On the left side of a toy robot's round head sits a winged ear, which also hides the speaker's sound holes without muffling them. With the ear's centre on the floor of a pocket in the head as datum, the head's skin is about 5.6 mm outward and curves away to about 4 mm at the sound holes, the pocket will be cut to the ear's own outline up to 30 mm wide and 34 high, a 2.3 x 7 mm screw comes from inside through a 1.5 mm wall 4.5 mm below centre, and the sound holes lie 19.5 mm behind and 6.5 below. A heart badge with one 2.2 mm peg goes on the outer face 2 mm above centre; the ear must take a 90 N pull, and 200,000 are needed a year.

The pocket can stop the ear from turning, so one screw is enough, with glue against the pull. The ear's round boss is an oval of 25.4 x 30 mm that sinks into the pocket, and its shape keys it.

Inside stands a 4.8 mm screw boss. The screw reaches 7 - 1.5 = 5.5 mm into it; its point and the hole's lead-in take 2.2 mm of that, so 3.3 mm of full thread holds. A child pulls at the feathers, some 25 mm behind the screw, and the ear tips about the front edge of its round boss, 12.5 mm ahead of the screw. A 90 N pull so loads the screw with 90 x (25 + 12.5) / 12.5 = 270 N. Over π x 2.3 x 3.3 = 24 mm² that is 11 MPa, which the thread in ABS bears.

The outer face does not bear it. The screw boss hangs on this face alone, a plate 1.3 mm thick and about 16 mm across, which bends at about 0.7 x 270 / 1.3² = 110 MPa, where ABS yields near 40. With the screw alone, the ear misses the 90 N pull almost threefold. So it is also glued into the pocket, all round and to the pocket's full depth, with a two-part acrylic glue that fills the play. On some 300 mm² of wall, 3.5 mm deep on average, the pull itself asks 90 / 300 = 0.3 MPa of the glue, and its tipping 90 x 25 / (π x 12.7² x 3.5) = 1.3 MPa. That is 1.6 MPa in all, where such a glue holds 5 MPa and more on ABS. The screw clamps the ear while the glue sets.

Three feathers sweep back from the boss, each a rounded pad at its own height so that they read as layers. They are hollow and open toward the head, so sound gets out behind them. Hollowing also keeps the walls near 1.3 mm, where a solid ear 15.5 mm deep would sink. The ear is injection moulded in its final colour.

The outer face is 15.5 mm from the pocket floor and has a 2.3 mm hole for the badge's peg.

The part in CadQuery (millimetres):

```python
"""Ear left. x points outward, y to the rear and z up; the ear's centre on the pocket floor is at (37, 2.5, 133)."""

import math
import cadquery as cq


def turned(x, y, degrees):
    c, s = math.cos(math.radians(degrees)), math.sin(math.radians(degrees))
    return x * c - y * s, x * s + y * c


WALL = 1.5
DRAFT = 1.0  # degrees; ribs, bosses and bores take half
SLOPE = math.tan(math.radians(DRAFT))
PILOT_D = 1.9
BOSS_D = 4.8
TRIM_PEG_D = 2.2
EAR_Y, EAR_Z, EAR_FOOT, EAR_TOP, EAR_SCREW, EAR_PEG = 2.5, 133, 37, 52.5, -4.5, 2
EAR = ((0, -15), (7, -12.8), (11.3, -5), (12.7, 5), (10.8, 12), (5.5, 14.7), (0, 15))  # one side of the boss
WING_FOOT, EAR_ROUND = 42.5, 5
FEATHERS = (  # top x, and outline about the ear's centre, back and up
    (48.3, ((2, 2), (14, 2), (26, 6), (32.5, 14), (34, 22), (30, 26.3), (24, 25), (17, 19), (8, 13.5), (1, 9))),
    (49.2, ((3, -5), (15, -6.5), (26, -4), (32.5, 2), (34.7, 8.5), (31, 11.7), (24, 9), (14, 5), (4, 3))),
    (50, ((2, -10), (11, -13), (19.5, -12.5), (25, -8.5), (25.7, -3.5), (20, -1.5), (11, -2), (3, -4))))


def bearing(a, b):
    return math.degrees(math.atan2(b[1] - a[1], b[0] - a[0]))


def loop(points, x):
    """A smooth closed outline through the (y, z) points, in the plane at x."""
    spots = [cq.Vector(x, y, z) for y, z in points]
    way = (spots[1] - spots[-1]) * (2 / 3) - (spots[2] - spots[-2]) * (1 / 12)
    edge = cq.Edge.makeSpline([*spots, spots[0]], tangents=[way, way], parameters=list(range(len(spots) + 1)), scale=False)
    return cq.Wire.assembleEdges([edge])


def both_sides(one_side):
    """The points of an outline that is the same left and right, starting at its widest place on the -x side."""
    points = [*one_side, *((-x, y) for x, y in one_side[-2:0:-1])]
    first = points.index(min(points))
    return points[first:] + points[:first]


def shrunk(points, inset=0.0, share=1.0):
    """An outline brought in by inset on every side, then scaled to a share of its size."""
    xs, ys = zip(*points)
    w, h = (max(xs) - min(xs)) / 2, (max(ys) - min(ys)) / 2
    cx, cy = min(xs) + w, min(ys) + h
    return [(cx + (x - cx) * (1 - inset / w) * share, cy + (y - cy) * (1 - inset / h) * share) for x, y in points]


def paralleled(points, inset):
    """An anticlockwise outline with each point moved inward, square to the outline."""
    ways = [turned(inset, 0, bearing(a, b) + 90) for a, b in zip(points[-1:] + points[:-1], points[1:] + points[:1])]
    return [(x + u, y + v) for (x, y), (u, v) in zip(points, ways)]


def tapered(points, x, length, inset):
    """A smooth outline drawn along x, and brought in by inset at the far end."""
    return cq.Workplane(obj=cq.Solid.makeLoft([loop(points, x), loop(shrunk(points, inset), x + length)], True))


def cushion(points, x, height, edge, flat=0.3):
    """A drafted pad whose top is rounded over the last `edge` of its height, in to a flat of that share."""
    skirt = 1 - 6 * SLOPE * (height - edge) / min(max(v) - min(v) for v in zip(*points))
    cap = [
        loop(shrunk(points, share=skirt + (flat - skirt) * inward), x + height - edge * down)
        for down, inward in ((1, 0), (0.55, 0.16), (0.17, 0.53), (0, 1))
    ]
    pad = cq.Workplane(obj=cq.Solid.makeLoft([loop(points, x), cap[0]], True))
    return pad.union(cq.Workplane(obj=cq.Solid.makeLoft(cap)))


def boss(tip, length, d=BOSS_D):
    """A boss along x that is d across at its tip, and grows toward its root."""
    return cq.Workplane(obj=cq.Solid.makeCone(d / 2, d / 2 + SLOPE / 2 * length, length, cq.Vector(*tip), cq.Vector(1, 0, 0)))


def pilot(at, depth, d=PILOT_D):
    """The hole for a tapping screw, with its lead-in."""
    return (
        cq.Workplane("XY", origin=at)
        .polyline([(-0.01, 0), (-0.01, d / 2 + 0.35), (0.4, d / 2), (depth, d / 2 - 0.6 * SLOPE * depth), (depth, 0)])
        .close()
        .revolve(360, (0, 0), (1, 0))
    )


def ear_outline(inset=0.0):
    return [(EAR_Y - y, EAR_Z + z) for y, z in shrunk(both_sides(EAR), inset)]


def ear_forms(inset=0.0):
    """The left ear's boss and its three feathers."""
    hub = cushion(ear_outline(inset), WING_FOOT, EAR_TOP - WING_FOOT - inset, EAR_ROUND - inset, 0.68)
    hub = hub.union(tapered(ear_outline(inset), WING_FOOT, EAR_FOOT - WING_FOOT - inset, 0.25 - 0.3 * inset))
    feathers = [
        cushion(
            paralleled([(EAR_Y + y, EAR_Z + z) for y, z in outline], inset),
            WING_FOOT - inset, top - WING_FOOT, 2.4 - inset / 2, 0.5,
        )
        for top, outline in FEATHERS
    ]
    return hub, feathers


def ear_shell():
    (hub, feathers), (hub_room, feather_rooms) = ear_forms(), ear_forms(WALL - 0.2)
    screw = (EAR_FOOT, EAR_Y, EAR_Z + EAR_SCREW)
    ear = feathers[0]
    for feather in feathers[1:]:
        ear = ear.union(feather)
    for room in feather_rooms:
        ear = ear.cut(room.cut(tapered(ear_outline(-0.1), WING_FOOT - 2, 12, -0.2)))
    ear = ear.union(hub)  # its foot is glued into the pocket, all round; the screw clamps it while the glue sets
    ear = ear.cut(hub_room)
    ear = ear.union(boss(screw, EAR_TOP - EAR_FOOT - 0.5))
    trim_hole = (
        cq.Workplane("YZ", origin=(EAR_TOP + 1, EAR_Y, EAR_Z + EAR_PEG))
        .circle((TRIM_PEG_D + 0.1) / 2)
        .extrude(-4)
    )
    return ear.cut(pilot(screw, EAR_TOP - EAR_FOOT - 1)).cut(trim_hole)


result = ear_shell()
```
